A hose coupler on a 700 bar jack has a ball valve in its nose. This piece holds the valve's spring, limits the ball's travel and lets the oil through. Measure from the coupler's rear face, toward the nose.

The coupler is tapped M10×1 to 15 mm; beyond that its bore is 9 mm. Behind the rear face there is a recess 12 mm across and 3 mm deep, and a 4 mm oil hole leads out of its middle.

The ball is 8 mm in diameter. When shut, its back is at 48.8 mm, and it must stop after 1.5 mm; otherwise the oil pumped in drives it fully back and the hose's own valve shuts. The spring is 6.7 mm outside, of 0.7 mm wire. It touches the ball at 49.8 mm and should be 16.3 mm long when fitted, pressing with about 7 N.

It is screwed in from the rear, 3,000 a year, and spends its life in oil.

The loads are small and the piece lives in oil, so free-cutting steel 11SMnPb30 without a coating will do. It is turned, drilled, cross drilled and slotted.

Two lengths follow from the valve. A shoulder at 33.5 mm seats the spring at its fitted length. A 4 mm stem goes on through the spring, which is 5.3 mm inside, and ends at 47.3 mm, where it stops the ball after 1.5 mm. The head fixes both, because it tightens against the coupler's rear face.

Oil enters along the 7 mm shank, which leaves 25 mm² in the 9 mm bore. A 3.5 mm cross hole at 16.5 mm, just beyond the thread, takes it into a 4 mm hole that runs out through the head.

The head is 11.5 mm across and 2.5 mm high, so 0.5 mm of the recess stays free behind it. A slot 1.5 mm wide and 1.2 mm deep takes a screwdriver.

The part in OpenSCAD (millimetres):

```openscad
// Retainer.

$fn = 96;
eps = 0.01;

PORT_SEAT_H = 15;
WASHER_T = 1.5;
TAIL_FROM = WASHER_T - PORT_SEAT_H;
NOSE_TO = 42;
SEAT_D = 7;
SEAT_LIP = 0.8;
// it stands proud of the nose, so that it and the ball in the hose's half push each other open
BALL_D = 8;
BALL_LIFT = 1.5;
BALL_AT = NOSE_TO - SEAT_LIP - sqrt(pow(BALL_D, 2) - pow(SEAT_D, 2)) / 2;
RETAINER_D = 10;
RETAINER_H = 13;
RETAINER_CHAMFER = 0.7;
RETAINER_RELIEF_D = 8.4;
RETAINER_RELIEF_W = 2;
HEAD_D = 11.5;
HEAD_H = 2.5;
SLOT_W = 1.5;
SLOT_H = 1.2;
// the stem stops the ball, so that the oil pumped in cannot shut the hose's valve
SHANK_D = 7;
SHANK_H = 33.5;
STEM_D = 4;
WAY_D = 4;
WAY_H = 19;
CROSS_D = 3.5;
CROSS_AT = 16.5;
STEM_H = BALL_AT - BALL_D / 2 - BALL_LIFT - TAIL_FROM;

// Half section for a turned piece, from [diameter, height] corners.
module section(points) {
    polygon([for (p = points) [p[0] / 2, p[1]]]);
}

// Height of a 118 degree drill point.
function point_h(d) = d / 2 / tan(59);

// Section of a blind hole with its drill point.
module drilled(d, start, end) {
    section([[0, start], [d, start], [d, end], [0, end + point_h(d)]]);
}

module retainer() {
    rotate_extrude()
        section([
            [0, -HEAD_H],
            [HEAD_D, -HEAD_H],
            [HEAD_D, 0],
            [RETAINER_RELIEF_D, 0],
            [RETAINER_RELIEF_D, RETAINER_RELIEF_W],
            [RETAINER_D, RETAINER_RELIEF_W],
            [RETAINER_D, RETAINER_H - RETAINER_CHAMFER],
            [RETAINER_D - 2 * RETAINER_CHAMFER, RETAINER_H],
            [SHANK_D, RETAINER_H],
            [SHANK_D, SHANK_H],
            [STEM_D, SHANK_H],
            [STEM_D, STEM_H],
            [0, STEM_H],
        ]);
}

module way() {
    rotate_extrude()
        drilled(WAY_D, -HEAD_H - eps, WAY_H);
}

module cross() {
    translate([0, 0, CROSS_AT])
        rotate([90, 0, 0])
            cylinder(d = CROSS_D, h = 2 * HEAD_D, center = true);
}

module slot() {
    translate([0, 0, -HEAD_H])
        cube([2 * HEAD_D, SLOT_W, 2 * SLOT_H], center = true);
}

difference() {
    retainer();
    way();
    cross();
    slot();
}
```
